The welder clamps a TIG electrode by turning a small brass stem at the back of the torch. The stem is live. This part covers its head and is what the fingers hold.

- The stem's head is 8 mm in diameter and 2.5 mm high. The part must turn with it and stay on it for good.
- The head's underside stands 0.5 mm inside a round well of 11.3 mm bore in an insulating nut, and can go 2 mm deeper as the electrode is clamped.
- The stem carries the welding voltage, and pulses of up to 10 kV when the arc starts.
- The torch gets warm, but is water-cooled.
- The part should add little height, as the torch passes close to walls.
- Production is 150 a year.

Fingers turn this cap and live brass lies under it, so it is turned from phenolic laminate, which insulates and doesn't soften on a warm torch.

A recess of 8.1 × 2.5 mm takes the whole head of the stem, with 0.05 mm all round for epoxy. The rim then lies level with the head's underside, so no bare brass stands above the well. The air path round the rim can be as short as 2 mm, so hands must stay off during arc starting. The 11 mm outside diameter turns in the well with 0.15 mm to spare and leaves a wall of 1.45 mm.

The cap is 4.5 mm high, with 2 mm of laminate over the brass. It stands 4 mm out of the nut when the stem first meets the collet, and 2 mm when fully screwed in. That is a small grip, accepted to keep the torch low. The outer edge has a 0.6 mm chamfer. Fingers would slip on a smooth side, as only 1.4 mm of it still stands above the nut below the chamfer at full depth. So the top 2 mm of the side has a straight knurl of 43 V-grooves, 0.3 mm deep and 0.8 mm apart. It is cut rather than rolled, so that the laminate doesn't chip and the diameter stays within 11 mm. The knurl stops level with the recess's floor, as grooves further down would thin the wall round the brass and shorten the air path round the rim.

The model, in CadQuery:

```python
"""Back cap. Closed over the stem's head, and knurled for the fingers."""

import cadquery as cq

CAP_D = 11
CAP_H = 4.5
STEM_HEAD = (8, 2.5)
KNURL_H, KNURL_DEPTH, KNURL_GROOVES = 2, 0.3, 43  # cut, not rolled; 0.8 apart

bore, depth = STEM_HEAD[0] + 0.1, STEM_HEAD[1]
cap = (
    cq.Workplane("XY")
    .circle(CAP_D / 2)
    .extrude(CAP_H)
    .faces(">Z")
    .chamfer(0.6)
    .cut(cq.Workplane("XY").circle(bore / 2).extrude(depth))
)
knurl = (
    cq.Workplane("XY", origin=(0, 0, CAP_H - KNURL_H))
    .polarArray(CAP_D / 2, 0, 360, KNURL_GROOVES)
    .polygon(4, 2 * KNURL_DEPTH)  # a square on its corner cuts a V
    .extrude(KNURL_H)
)

result = cap.cut(knurl)
```
